- Holds a rig's two supply connectors upright on a plywood deck, facing the rear, and earths itself through one of them.
- Datum: on the deck, midway between two fixing screws at x = ±12; y points to the rear.
- Fixing screws: 2.9 mm tapping, pan heads 5.5 mm across.
- High-voltage socket: M16 barrel with a flat 7.2 mm from its axis, flange 22 mm across; nut 24 mm across flats and 8 mm thick. Its cable gland, 14 mm across, reaches 34 mm forward of the flange.
- Earth post: M4 stud, collar 11 mm, nut 7 mm across flats.
- A rim 6 mm high runs along the deck's edge at y = 32; plugs must pass over it.
- Free deck: x = −32 to 34.
- Plugs are pushed and pulled by hand, up to 30 N.
- Five a year.

The bracket must conduct, so it is bare 5052-H32 aluminium, 2 mm thick: laser-cut, bent once and tumbled. Paint would insulate the earth post.

It is an angle 56 mm wide, with a 24 mm foot and a 44 mm wall whose rear face is at y = 16. Both connectors sit 26 mm up, so the socket's flange clears the rim by 9 mm. They are 28 mm apart, which leaves about 10 mm between the corners of their nuts.

The socket's hole is 16.4 mm with a flat, so the socket cannot turn when its nut is tightened. The post's hole is 4.5 mm.

A 30 N pull at that height bends the 56 × 2 mm section with about 750 N·mm, or 20 MPa, far below this alloy's yield.

The gland hangs over one foot screw, so the bracket is screwed down before the socket goes in.

CAD program (CadQuery, mm):

```python
"""Socket bracket. An angle, earthed by its post. Its outer face is y = 0, and its foot lies on z = 0, toward -y."""

import cadquery as cq

PLAY = 0.4  # of the socket's barrel in its hole, on the diameter
FOOT_HOLE = 3.4
SCREW_HOLE = 4.5
DECK_SCREW_X = (234, 258)
DECK_SCREW_Y = 56
BRACKET = (56, 24, 44)  # width, foot, height
BRACKET_T = 2
BRACKET_X = sum(DECK_SCREW_X) / 2
BRACKET_Y = 72  # its outer face, measured in the whole rig, as the deck screws are
SOCKET_X = (-10, 18)  # live and earth, from the bracket's middle
SOCKET_Z = 26
HV_THREAD = (16, 1, 14, 7.2)  # M16 x 1: diameter, pitch, length, and from the axis to its flat


def socket_face(play):
    """The high-voltage socket's threaded barrel; its flat, on top, keeps it from turning."""
    d, _, _, flat = HV_THREAD
    return cq.Sketch().circle(d / 2 + play).push([(0, flat + play + d / 2)]).rect(d, d, mode="s").reset()


width, foot, height = BRACKET
part = (
    cq.Workplane("YZ")
    .polyline([(-foot, 0), (0, 0), (0, height), (-BRACKET_T, height), (-BRACKET_T, BRACKET_T), (-foot, BRACKET_T)])
    .close()
    .extrude(width / 2, both=True)
    .edges(cq.selectors.NearestToPointSelector((0, 0, 0)))
    .fillet(2 * BRACKET_T)
    .edges(cq.selectors.NearestToPointSelector((0, -BRACKET_T, BRACKET_T)))
    .fillet(BRACKET_T)
    .edges("(|Y and >Z) or (|Z and <Y)")
    .fillet(BRACKET_T)
)

live_hole = (
    cq.Workplane("XZ", origin=(SOCKET_X[0], 0, SOCKET_Z))
    .placeSketch(socket_face(PLAY / 2))
    .extrude(BRACKET_T)
)
earth_hole = cq.Workplane("XZ", origin=(SOCKET_X[1], 0, SOCKET_Z)).circle(SCREW_HOLE / 2).extrude(BRACKET_T)
foot_holes = (
    cq.Workplane("XY")
    .pushPoints([(x - BRACKET_X, DECK_SCREW_Y - BRACKET_Y) for x in DECK_SCREW_X])
    .circle(FOOT_HOLE / 2)
    .extrude(BRACKET_T)
)

result = part.cut(live_hole).cut(earth_hole).cut(foot_holes)
```
